A pin stands out sideways from the nut of a valve's lead screw, holds the roller that keeps the nut from turning, and presses a limit switch's lever at each end of a 59 mm stroke. Distances are from the screw's axis: the nut has a flat seat at 24 mm with an M6 thread 11.5 mm deep; the bronze roller, 14 mm outside, 10 mm in the bore and 10.5 mm long, starts at that seat and runs between slot walls that reach from 24 to 34 mm; a plate with a 12 mm slot lies from 41 to 45 mm; and the switch levers span 47.4 to 51 mm. The screw's torque on the nut reaches 15 N·m, the pin is fitted from outside through the slot, and the yearly need is 300.

One turned piece of 304 does both jobs. Its 9.95 mm journal is 10.7 mm long, so the roller turns freely with 0.2 mm of end play. A 12 mm collar, 1.5 mm thick, keeps the roller on and ends 4.8 mm short of the plate.

Beyond the collar the pin is 10 mm thick, which leaves 1 mm each side in the plate's slot. It ends 52 mm from the axis, 1 mm past the levers, so it meets at least 3 mm of their 3.6 mm width.

The roller pushes with 15/0.029 = 517 N, about 5 mm out from the seat. With the pin screwed tight, its shoulder tips about an edge 5 mm from the centre, so the thread's 4.4 mm neck takes 517 × 5/5 = 517 N, or 34 MPa, and as much again in shear if the seat slips. That neck is the thread's relief, and lets the shoulder seat fully. A 1.5 mm slot across the outer end takes a screwdriver.

The model, in CadQuery:

```python
"""Striker. Carries the roller (runner) behind its collar, and presses the switches.

z = 0 is the shoulder on the nut's seat, 24 mm from the screw's axis; z points outward.
"""

import cadquery as cq

RELIEF_D, RELIEF_W = {6: 4.4, 10: 7.8, 16: 11}, {6: 2, 10: 2.5, 16: 8}
RUN = 0.05
GAP = 0.2
STRIKER_D = 10
STRIKER_L = 28
STRIKER_THREAD = 10
STRIKER_SLOT = 1.5
RUNNER_L = 10.5
STRIKER_COLLAR_D = 12
STRIKER_COLLAR_T = 1.5

collar = RUNNER_L + GAP

result = (
    cq.Workplane("XY", origin=(0, 0, -STRIKER_THREAD))
    .circle(6 / 2).extrude(STRIKER_THREAD - RELIEF_W[6])
    .faces(">Z").workplane().circle(RELIEF_D[6] / 2).extrude(RELIEF_W[6])
    .faces(">Z").workplane().circle((STRIKER_D - RUN) / 2).extrude(collar)
    .faces(">Z").workplane().circle(STRIKER_COLLAR_D / 2).extrude(STRIKER_COLLAR_T)
    .faces(">Z").workplane().circle(STRIKER_D / 2).extrude(STRIKER_L - collar - STRIKER_COLLAR_T)
    .faces("<Z or >Z").edges().chamfer(0.5)
    .faces(">Z").workplane().rect(STRIKER_COLLAR_D, STRIKER_SLOT).cutBlind(-STRIKER_SLOT)
)
```
